- Closes the top of a pocket air-pump controller, carries its face panel and keeps light from straying between digits and keys.
- Datum: centre of the case opening; depths run down from the rim.
- Opening: 65.8 x 105.8 mm at 5 mm deep. Nine ledges on each long wall, 5 mm deep, start 31.5 mm from the centre line, every 10 mm from y = -40 to 40.
- Panel: 65.5 x 105.5 x 1 mm, polycarbonate, glued to the frame, flush with the rim.
- Circuit board: top face 9.5 mm deep. ST2.2 screws come up through it at (±24, ±46.5) and reach 5.9 mm past it. A post supports the board from below at (9, -9).
- Touch springs, 13 mm across, at (0, 0), (0, -18) and (0, -36). Display, 25 x 19 mm, at (0, 24), its top 1.5 mm deep.
- Lead sockets with their plugs: 4.8 mm high on the board, from x = 13.9 to 23.7, at y = -37 to -31, -18 to -10, -5 to 1 and 5 to 11.
- Load: a 100 N push anywhere on the panel.
- 30,000 a year, used indoors.

The push has to reach the case without bending the panel on to the display. I mould the frame in ABS as a 2 mm plate with a skirt 4 mm high, which stands on the wall ledges. The outline is 65.25 x 105.25 mm, about 0.3 mm clear all round.

Two cross ribs, 1.2 mm thick and 4 mm deep, stiffen the plate where the windows leave room: between the last two keys and behind the digits. Seven bosses reach 7.5 mm down to the board. Four take the screws in 1.75 mm pilots, the fifth stands over the post and carries a push near the keys, and two stand beside the display, at (±17, 24).

The key windows are 14 mm across, 0.5 mm clear of the springs. The display's window is 0.4 mm clear on each side, and the display stands 0.5 mm up into it, which keeps its light in. Windows and bosses all draw downward, so one core forms them with no slides. Over the display, 100 N from a fingertip 10 mm across bends the panel about 0.7 mm in the window, before the frame itself sags. With the display 1.5 mm deep the gap would be only 0.5 mm, so the frame sits 1 mm higher above the board, and I ask the case's designer to raise the rim and the ledges by 1 mm as well. The board then lies 10.5 mm deep and the display 2.5 mm, and the gap is 1.5 mm, which leaves 0.8 mm for the frame's sag. The two bosses beside the display keep that sag small, because frame and board go down together there. I ask the board's designer to keep a circle of 6 mm free of parts under each. The touch springs, 12 mm long when free, still press on the panel at 9.5 mm. The 100 N still needs a test.

The part in build123d (millimetres):

```python
"""Top frame. Carries the face panel, and masks the light round the digits and keys. z runs up from the underside of the case, so the rim is at z = 46."""

from build123d import *

DRAFT = 1
CASE_W, CASE_L, CASE_H = 70, 110, 46
CASE_R = 13
WALL = 2
PANEL_T, FRAME_T, FRAME_SKIRT, LID_PLAY = 1, 2, 4, 0.25
FRAME_Z = CASE_H - PANEL_T - FRAME_T
KEY_PITCH, KEY_D = 18, 14
KEYS = [(0, -k * KEY_PITCH) for k in range(3)]
DISPLAY_Y = 24
POSTS = [(x, y) for x in (-24, 24) for y in (-46.5, 46.5)]
PROP = (9, -9)
DISPLAY_PROPS = [(x, DISPLAY_Y) for x in (-17, 17)]  # on the board beside the display, so that frame and display go down together
FRAME_RIB, FRAME_RIB_Y = (1.2, 4), (-1.5 * KEY_PITCH, 38)  # thick, deep: from skirt to skirt, between the last two keys and behind the digits
BOSS_D = 4.4
PILOT_D = 1.75
BOARD_TOP = 35.5
DISPLAY = (25, 19, 8)
ABOVE = (Align.CENTER, Align.CENTER, Align.MIN)


def post(d, high):
    """A drafted boss with d at its free end, which lies at the origin; it stands on what is high below."""
    with BuildPart() as boss:
        with BuildSketch():
            Circle(d / 2)
        extrude(amount=-high, taper=-DRAFT / 2)
    return boss.part


LID = (CASE_W - 2 * WALL - 2 * LID_PLAY, CASE_L - 2 * WALL - 2 * LID_PLAY, CASE_R - WALL - LID_PLAY)

with BuildPart() as frame:
    with BuildSketch(Plane.XY.offset(FRAME_Z - FRAME_SKIRT + FRAME_T)):
        RectangleRounded(LID[0] - LID_PLAY, LID[1] - LID_PLAY, LID[2])
    extrude(amount=FRAME_SKIRT, taper=DRAFT)
    with BuildSketch(Plane.XY.offset(FRAME_Z - FRAME_SKIRT + FRAME_T)):
        RectangleRounded(LID[0] - 3, LID[1] - 3, LID[2] - 1.5)
    extrude(amount=FRAME_SKIRT - FRAME_T, taper=DRAFT, mode=Mode.SUBTRACT)
    with BuildSketch(Plane.XY.offset(FRAME_Z - FRAME_RIB[1])):
        with Locations(*[(0, y) for y in FRAME_RIB_Y]):
            Rectangle(LID[0] - 2 * FRAME_RIB[0], FRAME_RIB[0])
    extrude(amount=FRAME_RIB[1] + 0.5, taper=-DRAFT)
    with Locations(*[(x, y, BOARD_TOP) for x, y in (*POSTS, PROP, *DISPLAY_PROPS)]):
        add(post(BOSS_D + 0.4, FRAME_Z - BOARD_TOP + 0.5), rotation=(180, 0, 0))
        Cone(PILOT_D / 2, PILOT_D / 2 - 0.08, FRAME_Z - BOARD_TOP + 0.7, align=ABOVE, mode=Mode.SUBTRACT)
    with BuildSketch(Plane.XY.offset(FRAME_Z + FRAME_T)):
        with Locations(*KEYS):
            Circle(KEY_D / 2)
        with Locations((0, DISPLAY_Y)):
            Rectangle(DISPLAY[0] + 0.8, DISPLAY[1] + 0.8)
    extrude(amount=-FRAME_T, taper=-DRAFT, mode=Mode.SUBTRACT)

result = frame.part
```
